The moving iron core of a three-phase linear motor is built up from flat sheets to a height of 50 mm. Design the sheet. Lengths are from the core's middle.
- It runs over magnets of alternating polarity, one every 10 mm, at up to 2 m/s.
- It carries 18 coils in a row, one to a tooth. Each is 23 mm high, with a bore of 6.6 mm and 12.8 mm over its sides, along the travel. Film 0.25 mm thick insulates the slots.
- Four steel keys run through its back at ±33.3 and ±100 mm. Their heads are 14 × 3.5 mm and their necks 8 mm wide. The heads' shoulders lie 3 mm below the back.
- The housing offers 257 × 36 mm.
- The thrust must stay smooth as the core's ends pass the magnets.
- 30,000 sheets a year.

At 2 m/s the field in the iron alternates at 100 Hz, so the core is made of coated electrical steel sheets, 0.5 mm thick. With 30,000 a year a blanking die makes each in one stroke.

Three teeth to four poles give a tooth pitch of 13.33 mm. That shifts each phase by 240 electrical degrees and leaves 0.5 mm between neighbouring coils. A 6 mm tooth with film on both sides is 6.5 mm wide and enters the 6.6 mm bore. Slots 25 mm deep take the coil and leave an 11 mm yoke.

The T-slots for the keys stand over tooth centres, with 0.1 mm play at the neck. An extra unwound tooth at each end, 4.3 mm wide, stops 3 mm short of the others. This eases the change in pull at the core's ends; how much cogging is left has to be measured on a first stack. The sheet is 256 × 36 mm.

The model, in FreeCAD:

```python
"""Lamination. A comb with the tips of its wound teeth on y = 0."""

import FreeCAD as App
import Part
from FreeCAD import Vector

POLE_PITCH = 10
COILS, TOOTH_PITCH, TOOTH_WIDTH, TOOTH_HEIGHT = 18, POLE_PITCH * 4 / 3, 6, 25
CORE_LENGTH = 256
CORE_HEIGHT = 36
PUNCH_RADIUS = 0.5
SHEET_THICK = 0.5
SLOT_WIDTH = TOOTH_PITCH - TOOTH_WIDTH
TOOTH_X = [TOOTH_PITCH * (i - (COILS - 1) / 2) for i in range(COILS)]
SLOT_X = [TOOTH_PITCH * (i - COILS / 2) for i in range(COILS + 1)]
END_TOOTH_X = [way * (CORE_LENGTH - TOOTH_WIDTH) / 2 for way in (-1, 1)]
END_TOOTH_LIFT = 3  # the two unwound end teeth stop short, so that the core's ends don't cog
KEY_X = TOOTH_X[1::5]
KEY_WIDTH = 14
KEY_NECK = 8
KEY_HEAD = 3.5
KEY_PLAY = 0.1
KEY_LIP = 3


def plate(width, height, y, radius=0):
    """A plate of the sheet's thickness, centred on x = 0, with its low side on y."""
    box = Part.makeBox(width, height, SHEET_THICK, Vector(-width / 2, y, 0))
    if radius:
        corners = [e for e in box.Edges if e.BoundBox.ZLength > SHEET_THICK / 2]
        box = box.makeFillet(radius, corners)
    return box


def make_key_slot():
    """A T-slot in the back of the core, which lies on y = 0."""
    neck = plate(KEY_NECK + 2 * KEY_PLAY, KEY_LIP, -KEY_LIP)
    head_height = KEY_HEAD + 3 * KEY_PLAY
    head = plate(KEY_WIDTH + 6 * KEY_PLAY, head_height, -KEY_LIP - head_height, PUNCH_RADIUS / 2)
    return neck.fuse(head).removeSplitter()


key_slot = make_key_slot()
slot = plate(SLOT_WIDTH, 2 * TOOTH_HEIGHT, -TOOTH_HEIGHT, PUNCH_RADIUS)
end_gap = plate(TOOTH_WIDTH, 2 * END_TOOTH_LIFT, -END_TOOTH_LIFT)

lamination = plate(CORE_LENGTH, CORE_HEIGHT, 0)
lamination = lamination.cut([slot.translated(Vector(x, 0, 0)) for x in SLOT_X])
lamination = lamination.cut([end_gap.translated(Vector(x, 0, 0)) for x in END_TOOTH_X])
lamination = lamination.cut([key_slot.translated(Vector(x, CORE_HEIGHT, 0)) for x in KEY_X])

result = lamination.removeSplitter()
Part.show(result)
```
